We need the short post that joins the two levels of an outdoor robot's welded frame. Below it runs a cross tube and above it, at right angles, a lengthwise tube. Both are mild steel, 25.4 mm wide, with 2.1 mm walls. The lower tube's top face is 115.6 mm beneath the upper one's underside, and the post stands where they cross.

Four posts carry the lower level, about 35 kg with the battery. Allow three times its weight on bumps, and its full weight lengthwise in a hard stop. The frame is coated after it has been joined. We use 120 posts a year.

On a bump each post pulls with 35 × 9.81 × 3 / 4 = 260 N. In a hard stop it takes about 86 N sideways, which bends it by 86 × 58 = 5,000 N mm if both ends are held. Neither load is large, so the joints decide the section.

I use 25.4 mm square tube in S235 with a 2.1 mm wall, sawn square to 115.6 mm. It covers exactly the square where the two tubes cross, so its faces line up with theirs and it can be welded all round. The equal wall takes the same weld heat as its neighbours. Bending stress is 5,000 / 1,400, or under 4 MPa.

A solid bar would weigh about three times as much for strength that nothing uses. The post needs no holes, so sawing is the only step before welding.

The model, in CadQuery:

```python
"""Upright."""

import cadquery as cq

TUBE = 25.4
FRAME_WALL = 2.1  # of the steel tubes
RAIL_Z = 117
BACKBONE_Z = 258
RAIL_TOP = RAIL_Z + TUBE


def tube(width, height, length, wall=FRAME_WALL):
    """Box section along z, from 0."""
    outside = cq.Workplane("XY").rect(width, height).extrude(length).edges("|Z").fillet(wall + 0.5)
    inside = (
        cq.Workplane("XY")
        .rect(width - 2 * wall, height - 2 * wall)
        .extrude(length)
        .edges("|Z")
        .fillet(0.5)
    )
    return outside.cut(inside)


length = BACKBONE_Z - RAIL_TOP

result = tube(TUBE, TUBE, length)
```
